- Keeps fingers out of a fan that draws air down through the floor of a well in a machine's roof.
- Datum: the inlet's axis, on the upper face of the well's floor.
- The floor is 1.5 mm sheet with a 164 mm hole. Under it lies an inlet ring with three M4 threads on a 176 mm circle, at 45°, 165° and 285°.
- The fan wheel turns at 2500 rpm and starts 22 mm below the datum face.
- Flat floor is free to a radius of 170 mm.
- Air: 0.24 m³/s.
- A finger may press on the middle with 50 N.
- Clean-room air at 20 °C; it is seen from above.
- 36 a year.

The wheel is only 22 mm below, and that sets the openings. ISO 13857 asks for 20 mm behind slots of up to 8 mm, and for 80 mm or more behind wider ones. So the guard has five rings of slots, each 8 mm wide, parted by rings of 2 mm.

It is a flat disc of 190 mm, cut by laser from 2 mm 304; at 36 a year a press tool would not pay. Twelve spokes 6 mm wide stand 30° apart, and three of them run out to the three 4.5 mm screw holes, so a push goes straight to the screws. Even if these three took all of 50 N in the middle, each would have 17 N over a free length of 48 mm: 17 × 24 / 4 mm³ = 100 MPa, about half of yield. The 2 mm rings are weaker and must be tested. They also set the number of spokes. With only the three at the screws, the outermost ring runs 143 mm from spoke to spoke, and the same finger on it gives 50 × 143 / 8 / 1.33 mm³ = 670 MPa, over three times yield, so it bends and opens the slot above the wheel. With twelve, the free length is 31 mm and the stress about 150 MPa, some 0.7 of yield.

The slots leave about 11,200 mm² open, so the air passes at 0.24 / 0.0112 = 21 m/s. Tumbling removes the burrs, and black paint finishes the disc.

The part in CadQuery (millimetres):

```python
"""Fan guard. Lies flat on the floor of the well."""

import cadquery as cq

CLEAR = {3: 3.4, 4: 4.5, 5: 5.5, 6: 6.6, 8: 9, 10: 11}

PANEL_T = 2
INLET_D = 190
INLET_SCREWS = 176

SPOKE_START = 30  # inside the hub disc
SPOKE_END = INLET_D / 2 - 5

guard = cq.Workplane("XY").circle(INLET_D / 2).extrude(PANEL_T)
for r in range(80, 35, -10):
    guard = guard.cut(cq.Workplane("XY").circle(r).circle(r - 8).extrude(PANEL_T))

spokes = (
    cq.Workplane("XY")
    .polarArray((SPOKE_START + SPOKE_END) / 2, 45, 360, 12)  # every fourth one ends at a screw
    .rect(SPOKE_END - SPOKE_START, 6)
    .extrude(PANEL_T)
)
screws = (
    cq.Workplane("XY")
    .polarArray(INLET_SCREWS / 2, 45, 360, 3)
    .circle(CLEAR[4] / 2)
    .extrude(PANEL_T)
)

result = guard.union(spokes).cut(screws)
```
